When a robot's dirty-water tank is full, a float must shut the suction before water reaches the blower. A hood inside the tank forces all the air through that float.

- Tank: PP front wall, leaning 0.7 degrees. Its air port is 60 wide and 14 high.
- Float: bought cage that snaps upward into a horizontal wall 2.5 mm thick, 14 mm below the port's centre, measured to the wall's underside. Hole 30.2 mm, axis 33 mm behind the tank wall. The cage's flange, 46 mm in diameter, needs support all round.
- Room: 88 mm wide; the lid's handle pocket begins 57 mm behind the wall, and the lid's rim is 18 mm above the port's centre.
- With the float shut, up to 8 kPa acts on the outside.
- Dirty water and detergent; never removed.
- 2,000 a year.

The hood is a box with one open side, set against the tank wall round the port. PP welds to the PP tank, so the joint is tight without a seal, and the 2.5 mm edge of the box is the weld's land.

The cage sets most sizes. Its wall fixes the thickness, so I use 2.5 mm throughout. Its axis is 33 mm out and its flange has a radius of 23, which makes the box 56 mm deep and leaves 1 mm to the lid's pocket. It is 72 wide, so the inside of 67 covers the 60 port. It is 27 high: the floor lies 14 below the port's centre and the top 13 above, clear of the lid's rim.

The largest wall spans about 53 mm. Taken as a simple strip it sees 0.75 × 0.008 × 53² / 2.5² = 2.7 MPa at 8 kPa, which is little for PP.

The box draws off its core toward the open side. One slide forms the float's hole.

CAD program (build123d, mm):

```python
"""Float hood."""

import functools
import math
from build123d import *

X, Y, Z = Vector(1, 0, 0), Vector(0, 1, 0), Vector(0, 0, 1)
DRAFT = 0.7
BIN_TOP = 616
BIN_WALL = 3
BIN_UPPER = (132, -14, 144)
AIR_PORT = (60, 14)
FLOAT_Y = 22
FLOAT_SEAT = 26
HOOD_FLOOR = 574


def lean(height, angle=DRAFT):
    return abs(height) * math.tan(math.radians(angle))


def about(middle, size):
    return middle - size / 2, middle + size / 2


def facing(at, way, x_dir=None):
    """The place at a point, with its z along way."""
    way = Vector(way)
    return Location(Plane(at, x_dir=x_dir or (Y if abs(way.X) > 0.9 else X), z_dir=way))


CUT = Mode.SUBTRACT


def rounded_wire(points):
    """A closed wire through (x, y) or (x, y, corner radius)."""
    corners = []
    for before, here, after in zip(points[-1:] + points[:-1], points, points[1:] + points[:1]):
        p, r = Vector(*here[:2]), here[2] if len(here) > 2 else 0
        a, b = ((Vector(*q[:2]) - p).normalized() for q in (before, after))
        half = math.radians(a.get_angle(b)) / 2
        corners.append([p + a * (r / math.tan(half)), p + (a + b).normalized() * (r / math.sin(half) - r), p + b * (r / math.tan(half))] if r else [p])
    edges = []
    for here, after in zip(corners, corners[1:] + corners[:1]):
        edges += [Edge.make_three_point_arc(*here)] if len(here) > 1 else []
        edges += [Edge.make_line(here[-1], after[0])] if (after[0] - here[-1]).length > 1e-6 else []
    return Wire(edges)


class Loft(BasePartObject):
    """A ruled solid through (z, points) sections."""

    def __init__(self, *sections, mode=Mode.ADD):
        super().__init__(Solid.make_loft([Pos(Z=z) * rounded_wire(points) for z, points in sections], ruled=True), mode=mode)


class Block(Loft):
    """A block between limits, with corner radius r; its draft narrows it toward the second z."""

    def __init__(self, xs, ys, zs, r=0, draft=0, mode=Mode.ADD):
        (x0, x1), (y0, y1) = sorted(xs), sorted(ys)
        ring = lambda e: [(x, y, r and max(r - e, 0.3)) for x, y in ((x0 + e, y0 + e), (x1 - e, y0 + e), (x1 - e, y1 - e), (x0 + e, y1 - e))]
        super().__init__((zs[0], ring(0)), (zs[1], ring(math.copysign(lean(zs[1] - zs[0], abs(draft)), draft))), mode=mode)


class Peg(BasePartObject):
    """A round boss or hole between two heights; its draft narrows it toward the second."""

    def __init__(self, d, zs, draft=0, mode=Mode.ADD):
        length = abs(zs[1] - zs[0])
        plane = Plane((0, 0, zs[0]), x_dir=X, z_dir=Z * (zs[1] - zs[0]))
        super().__init__(Solid.make_cone(d / 2, d / 2 - lean(length, draft), length, plane) if draft else Solid.make_cylinder(d / 2, length, plane), mode=mode)


piece = functools.cache
HOOD_SIZE, FLOAT_WALL = (AIR_PORT[0] + 12, 27), 2.5
FLOAT_HOOD = facing((0, BIN_UPPER[1] + BIN_WALL + lean(BIN_TOP + BIN_WALL - HOOD_FLOOR), HOOD_FLOOR), Y + Z * lean(1), -X)  # on the tank's front wall: y runs up, z backward
FLOAT_SEAT_AT = FLOAT_HOOD * Pos(0, lean(FLOAT_Y - BIN_UPPER[1] - BIN_WALL), FLOAT_Y - BIN_UPPER[1] - BIN_WALL) * Rot(90 - DRAFT, 0, 0)  # z runs down


def float_hood_body(inset=0):
    return Block(about(0, HOOD_SIZE[0] - 2 * inset), (inset, HOOD_SIZE[1] - inset), (-inset, FLOAT_Y - BIN_UPPER[1] + 20 - inset), 4 - inset, DRAFT, mode=Mode.PRIVATE)


def float_hole(reach=2):
    return FLOAT_HOOD.inverse() * FLOAT_SEAT_AT * Peg(FLOAT_SEAT + 4.2, (reach, -FLOAT_WALL - 1), mode=Mode.PRIVATE)


@piece
def make_float_hood():
    """Welded over the air port: all the air comes through the float's seat."""
    with BuildPart() as hood:
        add(float_hood_body())
        add([float_hood_body(FLOAT_WALL), float_hole()], mode=CUT)
    return hood.part


result = make_float_hood()
```
